Four of these hold the upper plate of a small teaching robot above the lower one. Pupils put it together and take it apart many times.

- The plates' facing sides are 40 mm apart.
- Each plate is 3 mm thick, with a 3.4 mm hole on the pillar's axis. An M3 x 8 pan-head screw enters through each, from outside.
- The wall of a cell holder stands 7.5 mm from the axis.
- A 10 N push sideways on the upper plate is shared by the four.
- The pillar must be easy to stop from turning while its screw is tightened.
- Indoor use; 20,000 a year.

Repeated assembly calls for metal threads, and holding the pillar still calls for flats. Hexagon brass bar gives both: it is faced to 40 mm, drilled and tapped M3 from each end, and needs no milling.

The bar is 4.7 mm across flats, which leaves 0.85 mm of brass outside the thread and stays well clear of the cell holder. An M3 x 8 screw reaches 5 mm past the 3 mm plate. The thread is 6.5 mm deep and the drilled hole 8 mm, so the head always clamps before the screw bottoms.

Sideways, each pillar takes 2.5 N. Held at both ends, it sees 2.5 × 20 = 50 N mm. The drilled section has a modulus of about 9.3 mm³, so the stress is 5.4 MPa, far below what brass bears. Both ends are chamfered 0.3 mm.

The part in CadQuery (millimetres):

```python
"""Long pillar."""

import math
import cadquery as cq

M3 = 3
M3_CORE = 2.5
PILLAR_AF = 4.7
LONG_PILLAR = 40
PILLAR_BORE, PILLAR_THREAD, PILLAR_CHAMFER = 8, 6.5, 0.3


def slope(height, angle):
    return height * math.tan(math.radians(angle))


def hex_blank(length):
    """Hexagon bar with both ends chamfered."""
    corner = PILLAR_AF / math.sqrt(3)
    envelope = (
        cq.Workplane("XZ")
        .polyline([
            (0, 0),
            (corner - PILLAR_CHAMFER, 0),
            (corner + PILLAR_CHAMFER, 2 * PILLAR_CHAMFER),
            (corner + PILLAR_CHAMFER, length - 2 * PILLAR_CHAMFER),
            (corner - PILLAR_CHAMFER, length),
            (0, length),
        ])
        .close()
        .revolve(360, (0, 0, 0), (0, 1, 0))
    )
    return cq.Workplane("XY").polygon(6, 2 * corner).extrude(length).intersect(envelope)


def tapped_end():
    """A blind M3 hole along +z, with the drill's point."""
    return (
        cq.Workplane("XZ")
        .polyline([
            (0, 0),
            (M3 / 2, 0),
            (M3 / 2, PILLAR_THREAD),
            (M3_CORE / 2, PILLAR_THREAD),
            (M3_CORE / 2, PILLAR_BORE),
            (0, PILLAR_BORE + slope(M3_CORE / 2, 31)),
        ])
        .close()
        .revolve(360, (0, 0, 0), (0, 1, 0))
    )


result = (
    hex_blank(LONG_PILLAR)
    .cut(tapped_end())
    .cut(tapped_end().rotate((0, 0, 0), (1, 0, 0), 180).translate((0, 0, LONG_PILLAR)))
)
```
